We need the base of a hand-cranked sausage stuffer, 3,000 a year. Datum: centre of the deck's top face, x to the sides, y front to back.

- Two uprights stand on the deck. Their foot flanges cover x = 71 to 103 mm on each side and y = ±51, each with M8 bolts at x = ±89, y = ±36. The bolt ends reach 14 mm below the deck's top face and should not show from the side.
- Four rubber feet, 24 mm across and 24.5 mm tall, are fixed flat to the underside at x = ±111, y = ±82. Nothing may mark the top.
- Load: about 11 kg of machine and meat, plus 17 Nm from the crank. The pressing force does not pass through here.
- Limits: 330 x 270 mm overall, and at least 3 mm clear of the bench.

It is wiped and hosed daily, so no open corners or dirt traps on top.

The load is small; stiffness and cleaning decide. I use 1.5 mm 304 sheet, drawn as a shallow tray. A folded tray would need four welded and polished corners, and 3,000 a year pays for a press tool.

From the deck the wall slopes out at 45 degrees for 13.5 mm, runs into a narrow ledge and drops to a vertical rim. The slope lets the part leave the tool, and the step stiffens the edge. Overall it is 296 x 238 mm.

The tray is 21 mm deep. That hides the bolt ends at 14 mm and leaves 24.5 + 1.5 - 21 = 5 mm above the bench.

The deck measures 252 x 194 mm before its edge bends, so the feet, which reach x = 123 and y = 94, still sit on flat metal. Inside bends are 3.5 mm or more, over twice the thickness. The four bolt holes are 9 mm, pierced after drawing so that they stay round and in place.

CAD program (CadQuery, mm):

```python
"""Base."""

from math import pi, tan
import cadquery as cq

BASE_T, BASE_L, BASE_W, BASE_R = 1.5, 252, 194, 7
BASE_SLOPE, BASE_H, RIM_OUT, RIM_R, BASE_BEND, BASE_COVE = 13.5, 21, 22, 14, 3.5, 7
SPAN = 142
FLANGE_BOLT = 18
FLANGE_PITCH = 72
M8_HOLE = 9
INSIDE = SPAN / 2
SIDES = (1, -1)


def grid(x, y):
    return [(i * x, j * y) for i in SIDES for j in SIDES]


def rounded_rect(length, width, radius):
    return cq.Sketch().rect(length, width).vertices().fillet(radius)


def base_form(inset):
    """The base as a solid: its outside at inset 0, its inside at BASE_T. The deck is z = 0."""
    ledge, shrink = BASE_SLOPE + inset, inset * tan(pi / 8)
    foot, rim = BASE_SLOPE - shrink, RIM_OUT - inset
    plane = cq.Workplane("XY", origin=(0, 0, -ledge))
    slope = plane.placeSketch(
        rounded_rect(BASE_L + 2 * foot, BASE_W + 2 * foot, BASE_R + foot)
    ).extrude(BASE_SLOPE, taper=45)
    form = (
        plane.placeSketch(rounded_rect(BASE_L + 2 * rim, BASE_W + 2 * rim, RIM_R - inset))
        .extrude(ledge - BASE_H)
        .union(slope)
    )
    step = form.faces("|Z").faces("<Z[1]").val()
    bends = step.outerWire().Edges() + form.faces(">Z").edges().vals()
    form = form.newObject(bends).fillet(BASE_BEND + BASE_T - inset)
    step = form.faces("|Z").faces("<Z[1]").val()
    return form.newObject(step.innerWires()[0].Edges()).fillet(BASE_COVE + inset)


BASE_BOLTS = grid(INSIDE + FLANGE_BOLT, FLANGE_PITCH / 2)

result = (
    base_form(0)
    .cut(base_form(BASE_T))
    .faces(">Z")
    .workplane(origin=(0, 0, 0))
    .pushPoints(BASE_BOLTS)
    .hole(M8_HOLE)
)
```
